A thruster hangs under the 3 mm ASA floor of a small boat's hull. This part lies inside on that floor and spreads the thruster's bolt loads. Positions are measured forward from the transom's top edge, on the hull's centreline; the transom is raked, and its foot lies at 12 mm.

- Floor: flat, 113 mm wide.
- Two M6 bolts come up at 48 and 216 mm. Each meets a closed-end tee nut with a barrel 7.7 mm in diameter and 7.7 mm long, under a 19 mm flange.
- A cable tube, 25 mm outside and open to the sea, stands on the floor at 173 mm and must be held upright and sealed round its foot.
- A hull frame crosses the floor, its aft face at 240 mm.
- Thrust is 40 N, ahead or astern, 61 mm below the keel.
- The bolts are undone whenever the thruster is serviced.
- Bilge water may stand here. Two pieces a year.

The thrust itself asks little: 40 N x 61 mm is 2.4 N m, or about 15 N on bolts 168 mm apart. The pad matters because a 3 mm floor gives a nut nothing to sit in and a tube nothing to lean on.

I mill it from 9 mm ASA plate, the floor's own material, so it bonds well and expands alike. A laser would melt the edges of so thick a plate, and burning ASA gives off hydrogen cyanide. At 9 mm it takes the whole 7.7 mm barrel of the tee nut, with 1.3 mm to spare above the floor. The nut holes are 8 mm, which leaves a line of adhesive round each barrel.

The tube passes a 25.3 mm hole, and the 9 mm of depth gives it a bonded collar. The pad is 70 mm wide and 215.7 mm long. Its forward end stops 0.15 mm short of the frame, one glue line, so that fore-and-aft load also reaches the frame. The corners have an 8 mm radius.

The part in FreeCAD (millimetres):

```python
"""Keel pad. The origin is the middle of its underside, 132 mm forward of the transom's top edge; y points forward and z up."""

import FreeCAD as App
import Part
from FreeCAD import Vector

BACKING_T = 9
BOND = 0.15
AFT_Y, MID_Y = (190, 625)
DECK_PAD = 92
TEE_HOLE = 8
PAD_ROOM = 4  # between a hull frame and the pads under the deck, not this one
BAY = DECK_PAD / 2 + PAD_ROOM  # from the middle of a deck pad to the hull frame beside it
MID_FRAMES_Y = (AFT_Y + BAY, MID_Y + BAY)
THRUSTER_Y = 150
LEAD_Z = -23
BRACKET_Y = 132
BRACKET_BOLT = 84
KEEL_PAD = (70, 2 * (MID_FRAMES_Y[0] - BOND - BRACKET_Y))  # it reaches the first frame
TRUNK_Y = THRUSTER_Y - LEAD_Z
TRUNK_D = 25

width, length = KEEL_PAD
pad = Part.makeBox(width, length, BACKING_T, Vector(-width / 2, -length / 2, 0))
pad = pad.makeFillet(8, [e for e in pad.Edges if e.BoundBox.ZLength > BACKING_T / 2])

holes = [Part.makeCylinder(TEE_HOLE / 2, BACKING_T, Vector(0, y, 0)) for y in (-BRACKET_BOLT, BRACKET_BOLT)]
holes.append(Part.makeCylinder(TRUNK_D / 2 + BOND, BACKING_T, Vector(0, TRUNK_Y - BRACKET_Y, 0)))
pad = pad.cut(holes)

result = pad
Part.show(result)
```
